- Holds 8 mm carrier tape down on a feeder's sprocket, and leaves the pick point open for a vacuum nozzle.
- Datum: the pick point is y = 0, with the tape moving toward +y. x = 0 is the outer face of the feeder's plate, and z = 0 the ledge that the tape runs on.
- The plate offers a land, x 0 to 2 and y −112 to −45. It slopes down by 1° toward the front and ends at z 1.2. This part is laser-welded to it.
- Sprocket teeth: x 3.45 to 4.45, standing above the tape. Pocket centre: x 7.45.
- Tape webs are 0.25 to 1.1 mm thick, and each must be pressed lightly.
- The cover foil is drawn back just before the pick point, over an edge of this part.
- The next feeder starts at x 12.5.
- 1,200 a year.

Tape thickness varies fourfold, so a rigid cover would jam thick tape or let thin tape ride off the teeth. This one is a leaf spring: half-hard stainless sheet, 0.8 mm thick and laser-cut flat. It takes its slope from the land.

It is 132 mm long, and 65 mm of it hangs free. Over that length the 1° slope brings the front edge down to 0.1 mm above the ledge, so even a 0.25 mm web is pressed. Thicker tape lifts the leaf.

The opening runs 7 mm to each side of the pick point. It starts at x 2.95, half a millimetre beside the teeth, and is open to the far side. A strip 2.95 mm wide joins the front part, which holds the tape just past the pick. The opening's rear edge is where the foil turns back.

The width is 12.3 mm, clear of the next feeder.

CAD program (CadQuery, mm):

```python
"""Tape window 1, drawn flat: z = 0 is its underside, and x = 0 lies 0.1 mm outside the plate's outer face."""

import cadquery as cq

SLOT_PITCH = 12.5
FEEDER_PLATE_X = (0.1, 2.1)
TAPE_X = 2.3
TAPE_HOLE_X = TAPE_X + 1.75
SPROCKET_X = TAPE_HOLE_X - 0.5
WINDOW_Y = (-112, 20)
WINDOW_T = 0.8
WINDOW_OPEN = {1: 14, 2: 14, 3: 18, 4: 22, 5: 26, 6: 26}


def make_tape_window(taken):
    """Holds the tape on the sprocket. The cover foil is drawn back over the rear edge of its slot, and the nozzle goes in there."""
    x0, x1 = FEEDER_PLATE_X[0], taken * SLOT_PITCH - 0.1
    open_x = SPROCKET_X - 0.5
    opening = (
        cq.Workplane("XY", origin=(open_x, 0, 0))
        .box(x1 + 1 - open_x, WINDOW_OPEN[taken], WINDOW_T, centered=(False, True, False))
        .edges("|Z")
        .fillet(0.5)
    )
    return (
        cq.Workplane("XY", origin=(x0, WINDOW_Y[0], 0))
        .box(x1 - x0, WINDOW_Y[1] - WINDOW_Y[0], WINDOW_T, centered=False)
        .edges("|Z")
        .fillet(1)
        .cut(opening)
    )


result = make_tape_window(1)
```
